Four screws hold the encoder cover of a servo motor on its bearing plate, and each passes through the cover's full length.
- Cover: aluminium, 35.5 mm long, with 2.4 mm holes.
- Lock washer under the head: 2.1 mm bore, 4.4 mm outside, 0.5 mm thick.
- Plate: aluminium, tapped M2 x 0.4 right through its 6 mm. Another casting closes the hole behind, so the screw must not reach it.
- Tightening torque 0.2 N m, driven from the rear. The cover's seal is radial and needs no clamping force.
- The head may stand up to 3 mm above the washer.
- Outside of a machine, with splashes of water and oil.
- 80,000 a year.

The grip is 35.5 + 0.5 = 36 mm. A length of 41 mm puts 5 mm of thread into the plate, two and a half diameters, and stops 1 mm short of its far side.

Stock M2 screws are not made this long. At 80,000 a year a heading tool pays, so the screw is headed from C10C wire, its thread rolled and the whole zinc plated.

The shank is 1.74 mm thick, the blank size from which rolling raises a 2 mm thread, so one wire size serves the full length. Only the last 8 mm is threaded: the 5 mm in the plate and 3 mm to spare.

The pan head is 4 mm across and 1.6 mm high, with a cross recess 1 mm deep. This is the tapered recess that ISO 7045 gives an M2 screw, type H No. 0: 1.9 mm across at the top and 0.9 mm at its floor, with wings that thin from 0.6 to 0.4 mm. In a recess with upright walls, 2.2 mm across down to its floor, a heading punch would stick, and a cross driver, which tapers, would sit loose. At 0.2 N m the screw pulls about 0.2 / (0.2 x 0.002) = 500 N, or 240 MPa in the thread's 2.07 mm². A tightening test must confirm that the headed steel bears it.

The part in CadQuery (millimetres):

```python
"""Cover screw."""

import cadquery as cq

PAN_HEAD = {2: (4, 1.6), 2.5: (5, 2.1)}  # ISO 7045
COVER_SCREW_L, COVER_SCREW_THREAD, COVER_SCREW_SHANK = 41, 8, 1.74  # longer than stock M2 screws
CROSS_TOP, CROSS_FLOOR, CROSS_DEPTH = (1.9, 0.6), (0.9, 0.4), 1  # recess H No. 0: span and width of its wings; the floor is drawn flat


def screw_blank(shank):
    """Half section of a cover screw, with the pan head of ISO 7045."""
    head, height = PAN_HEAD[2]
    return (
        cq.Workplane("XZ")
        .moveTo(0, height)
        .lineTo(0, -COVER_SCREW_L)
        .lineTo(shank / 2 - 0.2, -COVER_SCREW_L)
        .lineTo(shank / 2, 0.2 - COVER_SCREW_L)
        .lineTo(shank / 2, 0)
        .lineTo(head / 2, 0)
        .lineTo(head / 2, 0.45 * height)
        .tangentArcPoint((0.29 * head, height), relative=False)
        .close()
    )


def cross_outline(span, width):
    a, b = span / 2, width / 2
    return [(a, -b), (a, b), (b, b), (b, a), (-b, a), (-b, b),
            (-a, b), (-a, -b), (-b, -b), (-b, -a), (b, -a), (b, -b)]


blank = screw_blank(COVER_SCREW_SHANK).revolve(360, (0, 0), (0, 1))
thread = (
    cq.Workplane("XY", origin=(0, 0, -COVER_SCREW_L))
    .circle(2 / 2)
    .extrude(COVER_SCREW_THREAD)
    .faces("<Z")
    .chamfer(0.3)
)

# the recess tapers, so that the heading punch draws out and the driver seats
top = PAN_HEAD[2][1]
recess = (
    cq.Workplane("XY", origin=(0, 0, top - CROSS_DEPTH))
    .polyline(cross_outline(*CROSS_FLOOR))
    .close()
    .workplane(offset=CROSS_DEPTH)
    .polyline(cross_outline(*CROSS_TOP))
    .close()
    .loft(ruled=True)
)

result = blank.union(thread).cut(recess)
```
